1,200 a year of the joint between a drone's leg and its skid.

Datum: where the two axes cross, at a right angle. The skid, a 16 mm aluminium tube, runs through fore and aft. The leg, also a 16 mm tube, comes from above, leaning 31° from upright, and ends 11.5 mm from the datum. Both have a tapped M3 hole on the outer side: the skid's at the datum, the leg's 25 mm up its axis.

Rubber sleeves on the skid's ends hold its axis 11 mm above the ground, and this joint must not touch hard ground before them. They begin 49 mm from the datum.

In a hard landing 184 N comes up from the skid, or 158 N along the leg and 95 N across it. It may act on the skid up to 151 mm from the datum. The joint stands in wet grass and mud.

Two crossing tubes need two long, true bores and little else. I mould a plain tee in PA6-GF30, which does not corrode in mud, parted through both axes with three slides. The bores are then drilled to 16.1 mm.

The skid's barrel is 38 mm long and 21.6 mm across, so it stays 0.2 mm off flat ground until load bends the skid and squeezes the sleeves. The leg's socket holds 24.5 mm of tube. Its wall is about 2.7 mm. Even with the full lever of 36 mm to the socket's mouth, 95 N × 36 mm / 650 mm³ is only 5 MPa. If the leg took all of the skid's bending, 184 N × 151 mm / 650 mm³ would add 43 MPa, which PA6-GF30 still bears.

Two small round pads on the outer side give the M3 screws a flat seat. One screw stops the skid from sliding and turning, and the other holds the leg. A tapered 10 mm passage joins the two bores.

CAD program (CadQuery, mm):

```python
"""Skid tee."""

import math
import cadquery as cq

LEG_D = 16
FITTING_D, FITTING_PAD = 21.6, 11.5
TEE_W, TEE_H, TEE_FLOOR, TEE_LOCK = 38, 36, 11.5, 25


def rod(a, b, d, draft):
    """A round bar from a to b, d across at a."""
    way = cq.Vector(*b) - cq.Vector(*a)
    end_r = d / 2 - way.Length * math.tan(math.radians(draft))
    return cq.Workplane(obj=cq.Solid.makeCone(d / 2, end_r, way.Length, cq.Vector(*a), way))


def drilled_seat(d, mouth, floor):
    """A drilled socket along z, which ends in the drill's point."""
    point = floor - d / 2 / math.tan(math.radians(59))
    return (
        cq.Workplane("XZ")
        .polyline([(0, mouth), (d / 2, mouth), (d / 2, floor), (0, point)])
        .close()
        .revolve(360, (0, 0, 0), (0, 1, 0))
    )


def tee_drain():
    return rod((0, 0, TEE_FLOOR), (0, 0, 2), 10, 1)


def make_skid_tee():
    run = cq.Workplane("XZ").circle(FITTING_D / 2).extrude(TEE_W / 2, both=True)
    riser = cq.Workplane("XY").circle((FITTING_D - 0.2) / 2).extrude(TEE_H)
    tee = run.union(riser)
    for z in (0, TEE_LOCK):
        tee = tee.union(rod((8.5, 0, z), (FITTING_PAD, 0, z), 8.4, 3))

    bore = cq.Workplane("XZ").circle((LEG_D + 0.1) / 2).extrude(TEE_W / 2, both=True)
    screw_holes = cq.Workplane("YZ").pushPoints([(0, 0), (0, TEE_LOCK)]).circle(3.2 / 2).extrude(15)
    return (
        tee.cut(bore)
        .cut(drilled_seat(LEG_D + 0.1, TEE_H, TEE_FLOOR))
        .cut(tee_drain())
        .cut(screw_holes)
    )


result = make_skid_tee()
```
